Each of a drone's six arms folds on a root clamped in the frame. One root must fit every station; 60,000 a year.

Datum: arm axis x outward, hinge pin parallel to z at x 0, y 24.

- Clamp: a 38 mm round, gripped from x −69 to −31. A 6 mm peg at x −50 enters from +z, −z or −y, depending on the station.
- Pin: 8 mm, in a 12 mm bush at one ear; its 12 mm head turns in the other.
- The arm's knuckle is 36 mm wide over its bushes and swings toward +y. A heel on it needs a stop face at x −15.5.
- Open, knuckle and root form one cone, 44.8 mm across at x 44 and widening inward at 4° a side. The root has the part below y 9. A locking sleeve covers the cone down to x 23.
- A 9.4 mm cable bundle passes along the axis.
- Load: 132 N along z at x 664. Outdoors, chemical spray.

The root takes 132 × 0.695 = 92 N m at the clamp's edge and has several accurate faces. I die cast it in A380 aluminium, then machine only those faces: the spigot is turned, the ears are milled, the pin holes reamed and the peg holes drilled.

The spigot is 38 mm outside. Its bore narrows from 32 mm at the clevis to 29.5 mm at the inner end, so the wall is thickest where the end bears on the frame. The same taper lets the core draw out. At the clamp's edge the plain bending stress is about 32 MPa; the peg holes and the clamp's local pressure raise it, which needs a test. At x −21, where the spigot meets the clevis, the plain stress is about 33 MPa and a sharp corner could start a crack, so the corner is turned with a radius of 0.8 mm. By the handbook, such a radius raises the stress about 2.4 times, to 80 MPa; A380's fatigue strength is about 140 MPa.

Three 6.1 mm peg holes, at +z, −z and −y, let one casting fit all stations.

The clevis has ears 6 mm thick and a slot of 36.2 mm, 0.1 mm clear of the knuckle on each side. The slot's back is the heel's stop. In front, the nose carries the cone from x 20 to 44. The shoulder at x 20 stays 3 mm short of the sleeve, so the sleeve seats on the cone and takes up all play.

CAD program (build123d, mm):

```python
"""Arm root."""

import math
from collections import namedtuple
from functools import cache
from build123d import *

DRAFT = 1.0
WALL_DRAFT = 0.8
DIE_DRAFT = 2.0
PIN_Y = 24
SPIGOT_D, SPIGOT_END, SPIGOT_BORE, SPIGOT_END_BORE, KEY_X, KEY_D = 38, -70, 32, 29.5, -50, 6  # the wall is thickest where the end bears on the frame
BACK_X, CLEVIS_X, SHOULDER_X, JOINT_X = -21, -15.5, 20, 44
BACK_FILLET = 0.8  # turned where the spigot meets the clevis, against cracks
CLEVIS_R, CLEVIS_ROOM_R, EAR_R, EAR_T, SLOT_STOCK, SLOT_FROM, SLOT_CORNER = 25, 19.5, 13, 6, 1, 11, 6.5
CONE_D = 44.8
CONE_ANGLE = 4
NOSE_Y = 9
TONGUE_HALF = 16
BUSH_D = 12
BUSH_FLANGE = 2
PIN_SEAT = TONGUE_HALF + BUSH_FLANGE
SLOT_HALF = PIN_SEAT + 0.1
EAR_OUT = SLOT_HALF + EAR_T


def tan(degrees):
    return math.tan(math.radians(degrees))


def box_plan(x0, x1, y0, y1):
    return [(x0, y0), (x1, y0), (x1, y1), (x0, y1)]


def both_sides(half):
    """A plan from one half, mirrored in y."""
    return [*half, *((p[0], -p[1], *p[2:]) for p in reversed(half))]


def outline(points, r=0.0, inset=0.0, z=0.0):
    """A face from corners (x, y) or (x, y, radius), moved in by inset."""
    corners = [Vector(p[0], p[1], z) for p in points]
    turn = math.copysign(1, sum(a.X * b.Y - b.X * a.Y for a, b in zip(corners, corners[1:] + corners[:1])))
    bends = []
    for k, p in enumerate(corners):
        into, away = (p - corners[k - 1]).normalized(), (corners[(k + 1) % len(corners)] - p).normalized()
        sweep = math.atan2(into.cross(away).Z, into.dot(away))
        p += Vector(-(into + away).Y, (into + away).X) * (turn * inset / (1 + into.dot(away)))
        radius = points[k][2] if len(points[k]) > 2 else r
        radius = radius and max(radius - inset * turn * math.copysign(1, sweep), 0.3)
        reach = radius * math.tan(abs(sweep) / 2)
        bends.append((p - into * reach, p + (away - into).normalized() * (radius / math.cos(sweep / 2) - radius), p + away * reach) if radius else (p, None, p))
    edges = []
    for (start, middle, end), following in zip(bends, bends[1:] + bends[:1]):
        if middle is not None:
            edges.append(Edge.make_three_point_arc(start, middle, end))
        if (following[0] - end).length > 1e-5:
            edges.append(Edge.make_line(end, following[0]))
    return Face(Wire(edges))


def tiers(levels, r=0.0, inset=0.0):
    """A solid through levels (z, plan) or (z, plan, inset)."""
    body = Solid.make_loft([outline(level[1], r, inset + sum(level[2:]), level[0]).outer_wire() for level in levels], ruled=True)
    flat = lambda face: face.geom_type == GeomType.BSPLINE and face.is_planar
    return Solid(Shell([Face(Wire.make_polygon([e @ 0 for e in face.outer_wire().order_edges()])) if flat(face) else face for face in body.faces()]))


def prism(plan, z0, z1, r=0.0, draft=DRAFT, inset=0.0):
    """A plan carried from z0 to z1, narrowing by its draft."""
    if not draft:
        return Solid.extrude(outline(plan, r, inset, z0), (0, 0, z1 - z0))
    return tiers([(z0, plan), (z1, plan, abs(z1 - z0) * tan(draft))], r, inset)


def pad(plan, z0, z1, r=0.0, draft=DRAFT, inset=0.0, on=Plane.XY, mode=Mode.ADD):
    add(on * prism(plan, z0, z1, r, draft, inset), mode=mode)


def pocket(plan, z0, z1, r=0.0, draft=DRAFT, inset=0.0, on=Plane.XY):
    pad(plan, z0, z1, r, draft, inset, on, Mode.SUBTRACT)


def rod(a, b, d, d_end=None):
    a, b = Vector(a), Vector(b)
    axis, length = Plane(a, z_dir=b - a), (b - a).length
    return Solid.make_cylinder(d / 2, length, axis) if d_end in (None, d) else Solid.make_cone(d / 2, d_end / 2, length, axis)


def bosses(spots, d, z0, z1, draft=DRAFT, on=Plane.XY, mode=Mode.ADD):
    add([on * rod((x, y, z0), (x, y, z1), d, d - 2 * abs(z1 - z0) * tan(draft)) for x, y in spots], mode=mode)


def holes(spots, d, z0, z1, draft=0.0, on=Plane.XY):
    bosses(spots, d, z0, z1, draft, on, Mode.SUBTRACT)


def spin(profile, axis=Axis.Z, mode=Mode.ADD):
    """A profile of (radius, position along the axis) or (radius, position, corner radius), revolved."""
    plane = Plane.XZ if axis == Axis.Z else Plane(origin=(0, 0, 0), x_dir=(0, 1, 0), z_dir=(0, 0, -1))
    revolve(plane * outline(profile), axis, mode=mode)


Bore = namedtuple("Bore", "at along d depth")


def drill(bores):
    """Holes that are cut after moulding, casting or sawing, each with the drill's point."""
    cutters = []
    for b in bores:
        body = Plane.XZ * outline([(0, -2), (b.d / 2, -2), (b.d / 2, b.depth), (0, b.depth + b.d / 2 / tan(59))])
        cutters.append(Plane(b.at, z_dir=b.along) * Solid.revolve(body, 360, Axis.Z))
    add(cutters, mode=Mode.SUBTRACT)


def cone_r(x):
    return CONE_D / 2 + (JOINT_X - x) * tan(CONE_ANGLE)


ROOT_BORES = [Bore((KEY_X, 0, s * SPIGOT_D / 2), (0, 0, -s), KEY_D + 0.1, 6) for s in (-1, 1)] + [Bore((KEY_X, -SPIGOT_D / 2, 0), (0, 1, 0), KEY_D + 0.1, 6)]
ROOT_STOCK, EAR_TIP = 0.4, PIN_Y + EAR_R


def root_casting(stock=ROOT_STOCK):
    gap = SLOT_HALF - SLOT_STOCK
    with BuildPart() as root:
        pad(both_sides([(-CLEVIS_R, CLEVIS_R, CLEVIS_R), (EAR_TIP, CLEVIS_R, 0)]), BACK_X, SHOULDER_X, draft=WALL_DRAFT, on=Plane.YZ)
        pocket([(SHOULDER_X, NOSE_Y + 2), (EAR_R, 20), (EAR_R, EAR_TIP, EAR_R), (-2, EAR_TIP), (-2, EAR_TIP + 8), (JOINT_X, EAR_TIP + 8), (JOINT_X, NOSE_Y + 2)], -30, 30, draft=0)
        add(rod((SHOULDER_X, 0, 0), (JOINT_X, 0, 0), 2 * cone_r(SHOULDER_X), CONE_D) & Plane.YZ * prism(box_plan(-30, NOSE_Y, -30, 30), SHOULDER_X, JOINT_X, draft=DIE_DRAFT))
        holes([(0, 0)], 2 * CLEVIS_ROOM_R, CLEVIS_X, JOINT_X + 1, -WALL_DRAFT, Plane.YZ)
        pocket(box_plan(0, EAR_TIP + 8, -gap, gap), CLEVIS_X, JOINT_X + 1, draft=-DRAFT, on=Plane.YZ)
        add(rod((SPIGOT_END, 0, 0), (BACK_X, 0, 0), SPIGOT_D + stock, SPIGOT_D + 4.5 * stock))
        add(rod((SPIGOT_END, 0, 0), (CLEVIS_X, 0, 0), SPIGOT_END_BORE, SPIGOT_BORE), mode=Mode.SUBTRACT)
    return root.part


@cache
def make_arm_root():
    across = Plane((0, 0, 0), (1, 0, 0), (0, 1, 0))
    with BuildPart() as root:
        add(root_casting(0))
        fillet(root.edges().filter_by(GeomType.CIRCLE).filter_by_position(Axis.X, BACK_X - 0.1, BACK_X + 0.1).sort_by(SortBy.RADIUS)[0], BACK_FILLET)
        spin([(SPIGOT_D / 2 - 0.8, SPIGOT_END), (SPIGOT_D / 2, SPIGOT_END), (SPIGOT_D / 2, SPIGOT_END + 0.8)], Axis.X, Mode.SUBTRACT)
        pocket(box_plan(CLEVIS_X, JOINT_X, -SLOT_HALF, SLOT_HALF), SLOT_FROM, EAR_TIP + 1, SLOT_CORNER, 0, on=across)
        for side in (-1, 1):
            pocket(box_plan(BACK_X - 1, JOINT_X, side * EAR_OUT, side * 30), SLOT_FROM, EAR_TIP + 1, draft=0, on=across)
        holes([(0, PIN_Y)], BUSH_D, -30, 30)
        drill(ROOT_BORES)
    return root.part


result = make_arm_root()
```
